Inside a drone's body, the leg bolts pull on a thin floor: 2 mm of phenolic laminate bonded to 1 mm of aluminium sheet. Something has to spread that pull.

- Four M4 button-head screws, heads 7.6 across, on a rectangle of 16 x 28. They pass down through this part, the floor and the sheet.
- The screws are 12 long and need 7 below the sheet.
- In a landing on one side, the four together pull down with 550 N.
- It lies flat on the laminate and is dropped in by hand through the hatch.
- 800 a year.

Under the heads alone, 550 N would rest on 118 mm² of laminate, nearly 5 MPa at the edges of four holes. A plate of 28 x 40 offers about 870 mm² and brings the average down to 0.6 MPa.

The thickness follows from the screws: 12 less 7 leaves 5, and floor and sheet take 3, so the plate is 2. It is laser-cut from 6061-T6 and tumbled to take the sharp edges off the laminate.

The holes are 4.5, with 3.75 of metal outside them on every side. The corners are rounded to 6, and a 14 mm hole in the middle saves a little weight where no bolt presses. The plate is symmetrical, so it cannot be put in the wrong way round.

The model, in OpenSCAD:

```openscad
// Backing plate.

$fn = 96;

BLOCK_L = 28;
BLOCK_W = 36;
BLOCK_BOLTS = [16, 28];
BACKING_T = 2;
eps = 0.01;

module corners(width, depth) {
    for (i = [-1, 1], j = [-1, 1])
        translate([i * width / 2, j * depth / 2])
            children();
}

module rounded_rectangle(length, width, r) {
    offset(r = r)
        square([length - 2 * r, width - 2 * r], center = true);
}

linear_extrude(height = BACKING_T)
    difference() {
        rounded_rectangle(BLOCK_L, BLOCK_W + 4, 6);
        circle(r = 7);
        corners(BLOCK_BOLTS[0], BLOCK_BOLTS[1])
            circle(r = 2.25);
    }
```
